Left wall of a veneered drinks cabinet, 150 a year. Heights run from its lower edge, depths from its rear edge.

- Finished size 805 high, 478 deep, including 1 mm strips glued on the top and front edges. The outer face shows no fixings.
- Top and bottom panels, 18 mm thick, butt against the inner face at the ends. Each has five 8 x 30 dowels in 20 mm deep holes, at depths 58, 154, 250, 346 and 442.
- A 9 mm back, 792 high, its corners rounded to 30 mm radius, lies at depths 15 to 24 and reaches 11.5 mm past the inner face. Its 3 x 25 screws sit at heights 122.5, 402.5 and 682.5.
- Two hinge plates, 2 mm thick, at heights 104 and 704. Each has two 3.5 x 16 screws 32 apart, 37 behind the finished front.
- Shelf clamps with 5 mm pins, 8 long, at depths 78.5 and 334.5; five levels, 32 apart, centred at height 425. Each carries 51 N.
- Lower edge carries 390 N.

Everything fastens from inside, so the board must be thick enough to hold blind holes. I choose 18 mm veneered plywood, which holds screws in its face and its edge, cut to 477 x 804 mm to leave room for the edge strips.

Dowel holes are 12 mm deep: with 20 mm in the neighbour they take a 30 mm dowel with 2 mm for glue, and 6 mm of board remains. Hinge pilots are 2.5 x 14.5 mm and shelf holes 5 x 10 mm.

The back sits in a rebate 24 mm wide and 12 mm deep. It stops 6 mm short of the finished ends, so no notch shows from above. The router leaves 6 mm radii there. Three 2.1 mm pilots run forward from the rebate's shoulder for the back's screws.

All the face work is on one side, so the router does it in one setting. The shoulder pilots are drilled in a jig.

The part in FreeCAD (millimetres):

```python
"""Left side: the inner face lies on z = 0, y is the height, and the rear edge is at x = 250, so a depth is 250 - x."""

import FreeCAD as App
import Part
from FreeCAD import Vector

WIDTH, DEPTH, HEIGHT = 800, 500, 1550
FRONT, REAR = -DEPTH / 2, DEPTH / 2
STAND_H = 745
DOOR_T = 18
DOOR_GAP = 3
LEATHER = 1  # thickness of the leather on the doors' faces
LIPPING = 1
BUFFER_H = 3
DOOR_H, DOOR_EDGE = HEIGHT - STAND_H - DOOR_GAP, DOOR_T + LEATHER
DOOR_Z, DOOR_BACK = HEIGHT - DOOR_H / 2, FRONT + DOOR_EDGE
BOARD = 18  # the board with its veneers
REBATE = 12
REBATE_W = 24
REBATE_R = 6
DOWEL_D = 8
DOWEL_PITCH = 96
DOWELS = 5
DOWEL_IN_SIDE = 12
PILOT_D = 2.5
PILOT_DEPTH = 14.5
BACK_PILOT = 2.1
BACK_PILOT_DEPTH = 17
BACK_ROW = [-280, 0, 280]  # the screws along each edge of the back
CASE_H, INNER_W, CASE_FRONT = HEIGHT - STAND_H, WIDTH - 2 * BOARD, DOOR_BACK + BUFFER_H
INNER_H = CASE_H - 2 * BOARD
SIDE_H = CASE_H - LIPPING
BOARD_D, SHOULDER = REAR - CASE_FRONT - LIPPING, REAR - REBATE_W
REBATE_L = INNER_H + 2 * REBATE
DOWEL_Y = [(i - (DOWELS - 1) / 2) * DOWEL_PITCH for i in range(DOWELS)]
CUP_MID = 3.5
PLATE_ROW = 37
PLATE_PITCH = 32
HINGE_Y = 300
CUP_X = INNER_W / 2 - CUP_MID
CUPS = [(CUP_X, s * HINGE_Y) for s in (1, -1)]
GLASS_ROOM, MIRROR_T = 2, 4
TAPE_T = 1.5
SHELF_D = 350
PIN_D, PIN_DEPTH, PIN_PITCH, PIN_LEVELS = 5, 10, 32, 5
PIN_SPAN, PIN_Z = 256, 1170
MIRROR_BACK = SHOULDER - TAPE_T
GLASS_REAR = MIRROR_BACK - MIRROR_T - GLASS_ROOM
SHELF_Y = GLASS_REAR - SHELF_D / 2
PIN_ROWS = [SHELF_Y + s * PIN_SPAN / 2 for s in (1, -1)]


def side_holes(hand):
    """Diameter, depth and places of the dowel, shelf and hinge plate holes; hand is 1 on the left."""
    dowels = [(hand * y, z) for z in (BOARD / 2, CASE_H - BOARD / 2) for y in DOWEL_Y]
    pins = [(hand * y, PIN_Z - STAND_H + (i - PIN_LEVELS // 2) * PIN_PITCH) for y in PIN_ROWS for i in range(PIN_LEVELS)]
    plates = [(hand * (CASE_FRONT + PLATE_ROW), DOOR_Z - STAND_H + y + s * PLATE_PITCH / 2) for _, y in CUPS for s in (1, -1)]
    return [(DOWEL_D, DOWEL_IN_SIDE, dowels), (PIN_D, PIN_DEPTH, pins), (PILOT_D, PILOT_DEPTH, plates)]


def side_edge_holes(hand):
    """Place, direction, diameter and depth of the pilots in the rebate."""
    return [((hand * SHOULDER, CASE_H / 2 + u, -REBATE / 2), (-hand, 0, 0), BACK_PILOT, BACK_PILOT_DEPTH) for u in BACK_ROW]


hand = 1

side = Part.makeBox(BOARD_D, SIDE_H, BOARD, Vector(hand * (REAR - BOARD_D / 2) - BOARD_D / 2, 0, -BOARD))
rebate = Part.makeBox(
    2 * REBATE_W, REBATE_L, REBATE, Vector(hand * REAR - REBATE_W, (CASE_H - REBATE_L) / 2, -REBATE)
)
upright = [e for e in rebate.Edges if abs(e.tangentAt(e.FirstParameter).z) > 0.9]
rebate = rebate.makeFillet(REBATE_R, upright)
side = side.cut(rebate)
for d, depth, places in side_holes(hand):
    for x, y in places:
        side = side.cut(Part.makeCylinder(d / 2, depth, Vector(x, y, 0), Vector(0, 0, -1)))
for at, along, d, depth in side_edge_holes(hand):
    side = side.cut(Part.makeCylinder(d / 2, depth, Vector(*at), Vector(*along)))

result = side
Part.show(result)
```
